A hand-opened lid on a vacuum robot's dust bin has neither hinge nor catch, so its seal must keep it airtight and also hold it in place, through many openings and the odd rinse. The seal sits under the lid round a rib that measures 45.8 × 107.8 mm outside, with 3.9 mm corners and 3 mm of depth, and it enters an opening of 50 × 112 mm with 6 mm corners whose upright wall is 2 mm high. Pressure across it reaches 20 kPa, and the yearly need is 20,000.

The seal works sideways, between rib and opening, because only friction on the upright wall can hold a lid that has no catch. The gap there is 2.1 mm. The ring is 3 mm wide, so it is squeezed by 30 %. That is enough to seal and grip, and still lets a fingernail lift the lid.

It is glued under the lid, and its inner edge follows the rib, which keeps it in place while the glue sets. Outside it measures 51.8 × 113.8 mm, 0.9 mm more than the opening on every side. It is 3 mm thick, as deep as the rib, and covers the whole height of the opening's wall.

Closed-cell foam keeps air out through its body as well as past its surface, and does not soak up water when the lid is rinsed. A plain flat ring comes from sheet on a steel-rule die.

CAD program (build123d, mm):

```python
"""Lid seal."""

from build123d import *

WALL = 2
DRAFT = 0.6
BIN_TOP = 65.7
LID = (-98, -48, -56, 56)


def outline(points, r=0):
    """A polygon; r is one corner radius, or one for each corner."""
    turn = sum(a[0] * b[1] - a[1] * b[0] for a, b in zip(points, [*points[1:], points[0]]))
    radii = list(r) if isinstance(r, (tuple, list)) else [r] * len(points)
    with BuildSketch() as sketch:
        Polygon(*(points if turn > 0 else points[::-1]), align=None)
        for point, radius in zip(points, radii):
            if radius:
                fillet(sketch.vertices().sort_by_distance(point)[0], radius)
    return sketch.sketch


def rect(x0, x1, y0, y1, r=0):
    return outline([(x0, y0), (x1, y0), (x1, y1), (x0, y1)], r)


def prism(sketches, z0, z1, lean=DRAFT, on=Plane.XY):
    """Each face of the sketches extruded from z0, where it has its size, to z1; its sides lean in by the draft angle."""
    way, solids = Vector(0, 0, z1 - z0), []
    for sketch in sketches if isinstance(sketches, list) else [sketches]:
        for face in sketch.faces():
            solid = Solid.extrude(Pos(0, 0, z0) * face, way)
            if lean:
                sides = [f for f in solid.faces() if abs(f.normal_at().Z) < 0.5]
                solid = solid.draft(sides, Plane((0, 0, z0), z_dir=way), lean)
            solids.append(on.location * solid)
    return solids


def pad(sketches, z0, z1, lean=DRAFT, on=Plane.XY):
    add(prism(sketches, z0, z1, lean, on))


def lid_plan(grow):
    return rect(LID[0] - grow, LID[1] + grow, LID[2] - grow, LID[3] + grow, 6 + grow)


with BuildPart() as part:
    pad(lid_plan(0.9) - lid_plan(-2.1), BIN_TOP - WALL - 3, BIN_TOP - WALL, 0)

result = part.part
```
